- Closes the end of a bearing boss on a robot's linkage, keeps dust out and lets the bearings be greased. One of the six on each robot closes a spring barrel with the same bore and threads.
- Boss: face Ø112, bore Ø68, six M8 threads on Ø92.
- The outer ring of a tapered roller bearing lies 6.5 mm below the face. The spacer behind it is faced to the measured rings and boss, so that the covers at both ends nip the stack. The cap must hold it axially, touching it only outside Ø65, where the cage cannot rub.
- A locknut, Ø52, turns with the pin inside. The pin's tip stands 10 mm above the face.
- Grease comes from a hand gun.
- 900 a year, indoors, with flour and grain dust.

Cover and bearing retainer are one piece, turned from C45 and drilled. A spigot of Ø67.96 reaches 6.5 mm into the boss and presses on the bearing's outer ring. The ring lies just as deep, so the grip comes from the faced spacer. The spigot's bore is Ø65, so only the permitted rim touches and the cage runs free.

The flange matches the boss at Ø112. It is 10 mm thick, with six 9 mm holes for the M8 screws.

The locknut and pin need room, so the middle rises as a dome, Ø68 and 19 mm high. The cavity is Ø56 and reaches 12 mm above the boss: 2 mm clear of the nut all round and 2 mm clear of the pin's tip. That leaves a 7 mm roof, enough for a tapped M6 hole in the centre. The grease nipple there feeds straight into the cavity beside the bearing.

The model, in build123d:

```python
"""Pivot cap."""

import math
from collections import namedtuple
from build123d import *

def polar(radius, angle, centre=(0, 0)):
    return centre[0] + radius * math.cos(math.radians(angle)), centre[1] + radius * math.sin(math.radians(angle))


def circle_of(count, diameter, first=0, centre=(0, 0)):
    return [polar(diameter / 2, first + 360 * k / count, centre) for k in range(count)]


Holes = namedtuple("Holes", "spots top side d depth kind spot frame", defaults=(None, Plane.XY))
Seat = namedtuple("Seat", "at top side d depth lead through frame", defaults=(1, False, Plane.XY))
Slot = namedtuple("Slot", "spots top side d depth lead frame", defaults=(0.5, Plane.XY))
PITCH = {3: 0.5, 4: 0.7, 5: 0.8, 6: 1, 8: 1.25, 10: 1.5, 12: 1.75, 14: 1.5, 16: 2, 20: 1.5, 24: 3, 30: 2, 35: 1.5, 55: 2}
CLEAR = {3: 3.4, 4: 4.5, 5: 5.5, 6: 6.6, 8: 9, 10: 11, 12: 13.5, 16: 17.5}
SLIP = 0.04
ORIGIN = (0, 0)
Pivot = namedtuple("Pivot", "bore outside width cup back front boss shank seal thread nut nut_high cover circle dome room")
ROD_PIVOT = Pivot(40, 68, 19, 14.5, 60, 65, 50, 48, 62, 35, 52, 9, 112, 92, 68, 12)  # bearing 32008 to ISO 355, locknut KMK7
COVER_THICK, COVER_SCREW, COVER_ROOF = 10, 8, 7
CONE_SUNK = 2
NIPPLE = 6


def outline(corners):
    """A sketch through corners (x, y) or (x, y, radius)."""
    with BuildSketch() as sketch:
        Polygon(*[c[:2] for c in corners][::1 if sum(a[0] * b[1] - a[1] * b[0] for a, b in zip(corners, [*corners[1:], corners[0]])) > 0 else -1], align=None)
        for c in corners:
            if len(c) > 2 and c[2]:
                fillet(sketch.vertices().sort_by_distance((*c[:2], 0))[0], c[2])
    return sketch.sketch


def slotted(start, end, width):
    """A strip with round ends about two points."""
    with BuildSketch() as sketch:
        SlotCenterPoint([(a + b) / 2 for a, b in zip(start, end)], end, width)
    return sketch.sketch


def slab(sketch, start, end, draft=0, edge=0, frame=Plane.XY, mode=Mode.ADD):
    """Extrudes a sketch from one level of the frame to another; it narrows by the draft, and its last edge is rounded."""
    solids, way = [], Vector(0, 0, end - start)
    for face in sketch.faces():
        solid = Solid.extrude(face.moved(Pos(Z=start)), way)
        if draft:
            solid = solid.draft([f for f in solid.faces() if abs(f.normal_at().Z) < 0.5], Plane((0, 0, start), z_dir=way), draft)
        if edge:
            solid = solid.fillet(edge, solid.edges().group_by(Axis.Z)[-1 if end > start else 0])
        solids.append(solid.moved(frame.location))
    return add(solids, mode=mode)


def broken(profile):
    """A turned profile (radius, z) or (radius, z, chamfer) as plain points."""
    points = []
    for before, here, after in zip([profile[-1], *profile], profile, [*profile[1:], profile[0]]):
        size = here[2] if len(here) > 2 else 0
        points += [tuple(h + (o - h) * size / math.dist(here[:2], other[:2]) for h, o in zip(here[:2], other)) for other in (before, after)] if size else [here[:2]]
    return points


def spun(section, frame=Plane.XY, mode=Mode.ADD):
    """Revolves a half section (radius, z) about the frame's Z."""
    return add(Solid.revolve((Plane.XZ * section).face(), 360, Axis.Z).moved(frame.location), mode=mode)


def turned(profile, frame=Plane.XY, mode=Mode.ADD):
    return spun(outline(broken(profile)), frame, mode)


def mouths(feature):
    """Where each hole or seat opens, with Z out of the metal."""
    spots = [feature.at] if isinstance(feature, Seat) else feature.spots
    return [feature.frame.location * Pos(*spot, feature.top) * Rot(90 - 90 * feature.side, 0, 0) for spot in spots]


def drilled_depth(holes):
    return holes.depth + {"tap": 2.5 * PITCH.get(holes.d, 0), "ream": 2}.get(holes.kind, 0)


def slot_room(slot):
    """What the cutter takes out, with the lead-in."""
    with BuildPart(mode=Mode.PRIVATE) as room:
        for width, depth, draft in ((slot.d, slot.depth, 0), (slot.d + 2 * slot.lead, slot.lead, 45)):
            slab(slotted(*slot.spots, width), slot.top, slot.top - slot.side * depth, draft, frame=slot.frame)
    return room.part


def cut(*features):
    """Drills holes, and sinks seats and slots. A blind hole ends in the drill's point."""
    tools = {Seat: [], Slot: [], Holes: []}
    for f in features:
        r = f.d / 2
        if isinstance(f, Slot):
            tools[Slot].append(slot_room(f))
            continue
        if isinstance(f, Seat):
            foot = [(r, f.lead - f.depth), (r + f.lead, -f.depth)] if f.through and f.lead else [(r, -f.depth)]
            profile = [(0, 0), (r + f.lead, 0), *[(r, -f.lead)] * bool(f.lead), *foot, (0, -f.depth)]
        else:
            core, deep = r - PITCH[f.d] / 2 if f.kind == "tap" else r, drilled_depth(f)
            mouth = [(0, f.spot[1]), (f.spot[0] / 2, f.spot[1]), (f.spot[0] / 2, 0), (r, 0)] if f.spot else [(0, 0), (r, 0)]
            thread_end = [(r, -f.depth), (core, -f.depth)] if f.kind == "tap" else []
            profile = [*mouth, *thread_end, (core, -deep), (0, -deep - (0 if "through" in f.kind else 0.6 * core))]
        tool = Solid.revolve((Plane.XZ * outline(profile)).face(), 360, Axis.Z)
        tools[type(f)] += [tool.moved(place) for place in mouths(f)]
    for group in filter(None, tools.values()):
        add(group, mode=Mode.SUBTRACT)


def turned_piece(profile, *features):
    with BuildPart() as piece:
        turned(profile)
        cut(*features)
    return piece.part


def cover_spigot(pivot):
    return CONE_SUNK + pivot.width - pivot.cup


def cover_rim(pivot):
    """The spigot that clamps a bearing's cup, and the flange."""
    r = (pivot.outside - SLIP) / 2
    return [(pivot.front / 2, -cover_spigot(pivot)), (r, -cover_spigot(pivot), 0.3), (r, 0), (pivot.cover / 2, 0, 0.5), (pivot.cover / 2, COVER_THICK, 1)]


def cap_profile(pivot):
    top = pivot.room + COVER_ROOF
    return [(0, pivot.room), (pivot.nut / 2 + 2, pivot.room), (pivot.nut / 2 + 2, 0), (pivot.front / 2, 0), *cover_rim(pivot), (pivot.dome / 2, COVER_THICK), (pivot.dome / 2, top, 1.5), (0, top)]


def cover_holes(pivot):
    return Holes(circle_of(6, pivot.circle, 30), COVER_THICK, 1, CLEAR[COVER_SCREW], COVER_THICK, "through")


def nipple_hole(pivot):
    return Holes([ORIGIN], pivot.room + COVER_ROOF, 1, NIPPLE, COVER_ROOF, "tap through")


result = turned_piece(cap_profile(ROD_PIVOT), cover_holes(ROD_PIVOT), nipple_hole(ROD_PIVOT))
```
